Strip enters our stamping die between two rails that stick out 63 mm from the die plate's edge. Under them lies a leaf spring of 0.8 mm sheet that lifts the strip. We need the support beneath it, which clamps the spring's legs against the rails and gives its tongues a flat bed.

Measured from the centre line and the die plate's edge:

- The rails and the spring's legs span 49.2 to 74 mm on each side. The rails are 8 mm thick.
- Rails and spring have 4.5 mm holes for M4 screws, 60 mm off the centre line, 18 and 45 mm out.
- The two tongues are 6 mm wide, 40 mm off the centre line, and reach to 2 mm from the edge. At each stroke, 120 a minute, they are pressed flat with about 3 N each.

The spring must be easy to change on the bench. Expect oil, metal dust and steady vibration. Quantity: 12 a year.

A flat plate does all that is asked: 148 × 63 × 6 mm, milled from C45. It spans both rails, flush with their outer sides, and so clamps both legs of the spring with one piece. Its 63 mm length runs from the rails' front to the die plate, so the tongues are backed right to their tips.

The load is only 2 × 3 = 6 N, and nothing slides hard on the plate, so it isn't hardened. The thickness serves the screws instead: four M4 threads go right through, and 6 mm gives them one and a half diameters of hold. From above, an M4 × 16 screw passes 8 mm of rail and 0.8 mm of spring. That leaves 7.2 mm, enough to fill the thread.

With the threads in the shelf there are no nuts to hold from below. Four screws out, and shelf and spring come away together. The corners have a 1 mm radius.

CAD program (build123d, mm):

```python
"""Shelf. The centre line is x = 0 and the die plate's edge is y = 5; the rails stick out from there toward -y. The underside is z = 0."""

from build123d import *

def pairs(x, ys):
    return [(side * x, y) for y in ys for side in (-1, 1)]


SEAM_Y, SEAM_GAP = 280, 1  # the far end of the die plate, which the shelf doesn't depend on
ENTRY_SIDE = (5, SEAM_Y - SEAM_GAP / 2)
RAIL_OUT = 74
RAIL_FRONT = -58
SHELF_SCREWS = pairs(60, (-13, -40))
SHELF_T = 6
BASE = (Align.CENTER, Align.CENTER, Align.MIN)


def holes(points, d, z0, z1):
    if points:
        with Locations(*[(x, y, min(z0, z1)) for x, y in points]):
            Cylinder(d / 2, abs(z1 - z0), align=BASE, mode=Mode.SUBTRACT)


def prism(outlines, z0, z1, mode=Mode.SUBTRACT, plane=Plane.XY):
    """Extrudes outlines, each a list of corners (x, y) or (x, y, radius), from z0 to z1 over a plane."""
    for outline in outlines:
        with BuildSketch(plane.offset(z0)) as sketch:
            Polygon(*[corner[:2] for corner in outline], align=None)
            for x, y, *r in outline:
                if any(r):
                    fillet(sketch.vertices().sort_by_distance((x, y))[0], *r)
        extrude(sketch.sketch, z1 - z0, dir=plane.z_dir, mode=mode)


def rect(size, at=(0, 0), r=0, grow=0):
    w, l = size[0] / 2 + grow, size[1] / 2 + grow
    return [(at[0] + sx * w, at[1] + sy * l, r) for sx, sy in ((-1, -1), (1, -1), (1, 1), (-1, 1))]


SHELF = (2 * RAIL_OUT, ENTRY_SIDE[0] - RAIL_FRONT)
SHELF_Y = (ENTRY_SIDE[0] + RAIL_FRONT) / 2

with BuildPart() as part:
    prism([rect(SHELF, (0, SHELF_Y), 1)], 0, SHELF_T, Mode.ADD)
    holes(SHELF_SCREWS, 4, 0, SHELF_T)

result = part.part
```
